- The fixed disc behind a turning cup frame. It carries the frame's spindle and locks the frame every 30°.
- Datum: the spindle's axis and the disc's rear face.
- Spindle: 50 in diameter, passing through, with a 64 head behind; welded in.
- Two horizontal yoke ears, 64 wide and 12 thick, are welded to the rear face, 45.5 to 57.5 above and below the axis.
- A lock bolt, 11.9 in diameter, moves radially. Its tip stops at radius 62 and its housing begins at radius 71.
- A stop peg, 10 in diameter, is welded in at radius 38, level with the axis.
- Loads: a 350 kg pane hanging 155 ahead, about 0.53 kN m; and 340 N m about the axis if it is gripped 100 off centre.
- Outdoors. 150 a year.

The yoke ears set the size. Their outer corners lie 66 mm from the axis, so the disc gets a radius of 70 mm and both ears stay within its rim, with only their outer corners over notches. It is cut from 12 mm S355, which welds well to the ears and, with preheating, to the alloy-steel spindle, and is just thicker than the bolt. That covers the bolt by only 0.05 mm a side, closer than its welded housing can be placed, so the bolt can stand out behind, where it would strike the four ear corners that lie over notches. Once the ears are welded on, and before the yoke is zinc-coated, these corners and any weld that reaches over a notch are therefore ground back flush with the notches, for 2 mm behind the disc. At the top and bottom notches, a weld wider than 3.5 mm on the ear's outer face does so. The grinding belongs on the yoke's welding drawing, since the disc alone can't show it.

Twelve notches in the rim give the 30° steps. Each is 12.5 mm wide and 9 mm deep, so the floor, at radius 61, stays 1 mm short of the bolt's tip and the bolt bears on the sides. The off-centre pane puts 340 N m/0.066 m = 5.2 kN on one tooth. The tooth is 19.5 mm wide at its root, so it sees about 22 MPa in shear.

The central hole is 50.3 mm. The spindle's head bears on the rear face, so the pull of the pane does not rest on the weld alone. A 10.3 mm hole takes the peg.

The part in build123d (millimetres):

```python
"""Rotation disc."""

from build123d import *

EAR_T = 12
DISC_R = 70
NOTCHES = 12
SPINDLE_D = 50
PEG_D = 10
DISC_PEG_R = 38
ROTATION_LOCK = (12, 9, 90, 84)
PLAY = 0.3
PLUNGER_PIN = 10
NOTCH_W, NOTCH_DEPTH = PLUNGER_PIN + 0.5, 9


def holes(d, *places):
    with Locations(*places):
        Circle(d / 2, mode=Mode.SUBTRACT)


def notches(radius, angles, width=NOTCH_W):
    """Square notches in a rim, for an index plunger or a bolt."""
    with Locations(*[Rot(Z=a) * Pos(radius, 0) for a in angles]):
        Rectangle(2 * NOTCH_DEPTH, width, mode=Mode.SUBTRACT)


with BuildPart() as disc:
    with BuildSketch():
        Circle(DISC_R)
        holes(SPINDLE_D + PLAY, (0, 0))
        holes(PEG_D + PLAY, (DISC_PEG_R, 0))
        notches(DISC_R, [k * 360 / NOTCHES for k in range(NOTCHES)], ROTATION_LOCK[0] + 0.5)
    extrude(amount=EAR_T)  # on the welded yoke, ear corners and welds are ground flush with the notches, for 2 behind the disc

result = disc.part
```
